Driving a servo's output gear, this pinion sees the highest tooth load in the train: 306 N along the pitch line at stall, and never over 180 rpm, in grease. It turns freely on a fixed 2.0 mm pin, and heights along that pin count from its own lower end: an aluminium wheel fills 0 to 2.4 mm and drives it through a hole with 12 tooth-shaped slots, 5.18 mm across; the bronze output gear, 10.4 mm to the side, lies from 2.65 to 8.05 mm and has 40 teeth of module 0.4, 25° pressure angle and −0.2 profile shift; fixed or other turning parts begin at −0.1 and 8.2 mm. The yearly number is 600.

Tooth strength comes first. The centre distance leaves 12 teeth, and 306 / (5.4 × 0.4 × 0.38) gives about 370 MPa at their roots. Brass would yield, so the pinion is 42CrMo4 bar as sold, with a yield of 750, and needs no hardening for strength.

The hob must run out at both ends, which a wheel in one piece with the pinion would prevent. I therefore hob the teeth over the full 8.1 mm and turn them down to 5.2 mm over the last 2.4 mm. This stub is pressed, 0.02 mm tight, into the wheel's slots, and its shortened teeth carry the torque.

The full teeth reach from 2.4 to 8.1 mm and so cover the output gear's whole face. They are 5.76 mm across the tips, with a shift of +0.2 to match the gear. The 2.03 mm bore runs on the pin without a bush and leaves almost 1 mm of metal under the roots.

The model, in FreeCAD:

```python
"""Third pinion."""

import math
import FreeCAD as App
import Part
from FreeCAD import Vector

MODULE, TEETH, SHIFT, ANGLE = 0.4, 12, 0.2, 25
BACKLASH = 0.015  # off each tooth: 0.3 degrees at the output
GEAR_LENGTH = 8.1
WHEEL_HUB = 2.4
STUB_D = 5.2
HUB_D = 6.0
BREAK = 0.15
GEAR_BORE = 2.03

TIP = MODULE * (TEETH + 2 + 2 * SHIFT) / 2
ROOT = TIP - 2.25 * MODULE
BASE = MODULE * TEETH / 2 * math.cos(math.radians(ANGLE))


def polar(radius, angle):
    return Vector(radius * math.cos(angle), radius * math.sin(angle), 0)


def half_tooth(radius):
    """Half the angle that an involute tooth takes up at that radius."""
    alpha, roll = math.radians(ANGLE), math.acos(min(BASE / radius, 1))
    at_pitch = (math.pi / 2 + 2 * SHIFT * math.tan(alpha) - BACKLASH / MODULE) / TEETH
    return at_pitch + math.tan(alpha) - alpha - math.tan(roll) + roll


def gear_outline():
    """Spur teeth, the first on +x."""
    step, half, edges = math.tau / TEETH, half_tooth(BASE), []
    for k in range(TEETH):
        a = k * step
        rise, fall = ([polar(r, a + side * half_tooth(r)) for r in (BASE, (BASE + TIP) / 2, TIP)] for side in (-1, 1))
        land = [rise[2], polar(TIP, a), fall[2]]
        gap = [polar(ROOT, a + turn) for turn in (half, step / 2, step - half)]
        edges += [
            Part.LineSegment(polar(ROOT, a - half), rise[0]).toShape(),
            Part.Arc(*rise).toShape(),
            Part.Arc(*land).toShape(),
            Part.Arc(*fall[::-1]).toShape(),
            Part.LineSegment(fall[0], gap[0]).toShape(),
            Part.Arc(*gap).toShape(),
        ]
    return Part.Face(Part.Wire(edges))


def pinion_stub():
    """The end of the pinion, where its teeth are turned down to go into the wheel."""
    return [
        Part.makeCone(STUB_D / 2 - BREAK, STUB_D / 2, BREAK),
        Part.makeCylinder(STUB_D / 2, WHEEL_HUB - BREAK, Vector(0, 0, BREAK)),
    ]


gear = gear_outline().extrude(Vector(0, 0, GEAR_LENGTH))

# Half a tooth pitch round, the seam of the turned faces falls in a gap
turned = Part.makeCylinder(HUB_D, WHEEL_HUB).cut(pinion_stub())
gear = gear.cut(turned.rotated(Vector(0, 0, 0), Vector(0, 0, 1), 180 / TEETH))

gear = gear.cut(Part.makeCylinder(GEAR_BORE / 2, GEAR_LENGTH))

result = gear
Part.show(result)
```
